- A bumper for the end of a racing quadcopter's arm, to take knocks before the spinning motor does. 1,200 a year.
- Datum: the motor's axis and the arm's top face; the arm comes from -x.
- Arm: 2 mm metal plate, 6.2 mm wide, ending in a disc 10.6 mm across.
- On top sits the motor's base, 9.8 mm across and 2 mm high. Three scallops at 60, 180 and 300° cut it back to 3.1 mm from the axis; the wires leave by the one at 180°.
- The bell, 13.5 mm across, spins from 3.1 mm above the plate.
- Three screw heads, 2.6 mm across and 1.4 mm high, bear on the plate from below, on a 6.6 mm circle at 0, 120 and 240°.
- Covers on the arm end 8.8 mm short of the axis below the plate; above it they leave 2.3 mm of height.
- It must come off without undoing the motor.
- Dry outdoor use; landings and collisions, up to 40 N from below.

TPU absorbs knocks and stretches enough to snap on, and 1,200 like pieces a year justify a mould.

The guard is a cup pushed up over the arm's end. It reaches 9.9 mm from the axis at the tip, 3.1 mm beyond the bell, and 8.8 mm at the sides. Its top is 2 mm above the plate, so it passes under the arm's cover and stays 1.1 mm below the bell.

Four lips hook 0.7 mm over the plate. Two lie in the free scallops at 60 and 300°, as the motor's base would block them elsewhere on the disc; two grip the arm. Sloped tops lead them on. The motor stays screwed down, because its heads pass the floor through 2.9 mm holes.

The floor is 1.2 mm thick, so the heads stand 0.2 mm proud and pass a hard blow from below straight to the plate.

The mould parts flat at the foot of the top bevel, 0.7 mm above the plate, and is gated at the tip. Opening it frees the outside of the walls below that line while the guard still sits on the core. The top bevel, 1.3 mm high, is still held in the core's half, so the core then moves 2 mm forward and carries the guard clear of it. The walls can then spread and the soft lips strip off the core, so no slides are needed.

The model, in CadQuery:

```python
"""Motor guard. z = 0 is the top of the plate; the arm comes in from -x."""

import math
import cadquery as cq

MOTOR_X, MOTOR_Y = 39.4, 33.4
ARM_LENGTH = math.hypot(MOTOR_X, MOTOR_Y)
PLAY = 0.2  # between the guard's walls and the plate's edge
PLATE_T = 2
ARM_W, PAD_D = 6.2, 10.6
PLATE_FILLET = 2
GUARD_OUTLINE = [(9.9, 2.4), (1.2, 8.8), (-2.4, 8.8), (-8.4, 4.8)]  # half of it
GUARD_FLOOR, GUARD_TOP, GUARD_BEVEL, GUARD_FOOT_BEVEL = 1.2, 2, 1.3, 1.2
GUARD_HOLE_D = 2.9  # the motor screws' heads pass the floor and bear on the plate
GUARD_LIP, GUARD_LIP_LAND, GUARD_LIP_ARC, GUARD_LIP_L = 0.7, 0.6, 40, 2  # four lips snap over the plate: two in the motor base's scallops, two on the arm
MOTOR_PCD = 6.6
SCALLOP_ANGLE = 60


def guard_lip(edge):
    """Across a lip that snaps over an edge of the plate, with its lead-in on top."""
    tip, wall = edge - GUARD_LIP, edge + PLAY
    return [(tip, 0), (wall, 0), (wall, GUARD_LIP_LAND + wall - tip), (tip, GUARD_LIP_LAND)]


outline = GUARD_OUTLINE + [(u, -v) for u, v in reversed(GUARD_OUTLINE)]
guard = (
    cq.Workplane("XY", origin=(0, 0, -PLATE_T - GUARD_FLOOR))
    .polyline(outline)
    .close()
    .extrude(GUARD_FLOOR + PLATE_T + GUARD_TOP)
    .faces(">Z")
    .edges("not <X")
    .chamfer(GUARD_BEVEL)
    .faces("<Z")
    .edges("not <X")
    .chamfer(GUARD_FOOT_BEVEL)
)

# The motor pad and its arm, with play all round
plate = (
    cq.Workplane("XY", origin=(0, 0, -PLATE_T))
    .circle(PAD_D / 2 + PLAY)
    .extrude(PLATE_T + GUARD_TOP)
    .union(
        cq.Workplane("XY", origin=(0, 0, -PLATE_T))
        .moveTo(-ARM_LENGTH / 2, 0)
        .rect(ARM_LENGTH, ARM_W + 2 * PLAY)
        .extrude(PLATE_T + GUARD_TOP)
    )
    .edges("|Z")
    .edges(cq.selectors.BoxSelector((-PAD_D, -PAD_D, -PLATE_T), (0, PAD_D, GUARD_TOP)))
    .fillet(PLATE_FILLET - PLAY)
)
guard = guard.cut(plate)

scallop_lip = (
    cq.Workplane("XZ")
    .polyline(guard_lip(PAD_D / 2))
    .close()
    .revolve(GUARD_LIP_ARC, (0, 0, 0), (0, 1, 0))
)
for side in (1, -1):
    guard = guard.union(
        scallop_lip.rotate((0, 0, 0), (0, 0, 1), side * SCALLOP_ANGLE - GUARD_LIP_ARC / 2)
    )
    arm_lip = (
        cq.Workplane("YZ", origin=(GUARD_OUTLINE[-1][0] + GUARD_LIP_L / 2, 0, 0))
        .polyline([(side * u, v) for u, v in guard_lip(ARM_W / 2)])
        .close()
        .extrude(GUARD_LIP_L / 2, both=True)
    )
    guard = guard.union(arm_lip)

holes = (
    cq.Workplane("XY", origin=(0, 0, -PLATE_T))
    .polarArray(MOTOR_PCD / 2, 0, 360, 3)
    .circle(GUARD_HOLE_D / 2)
    .extrude(-GUARD_FLOOR)
)
result = guard.cut(holes)
```
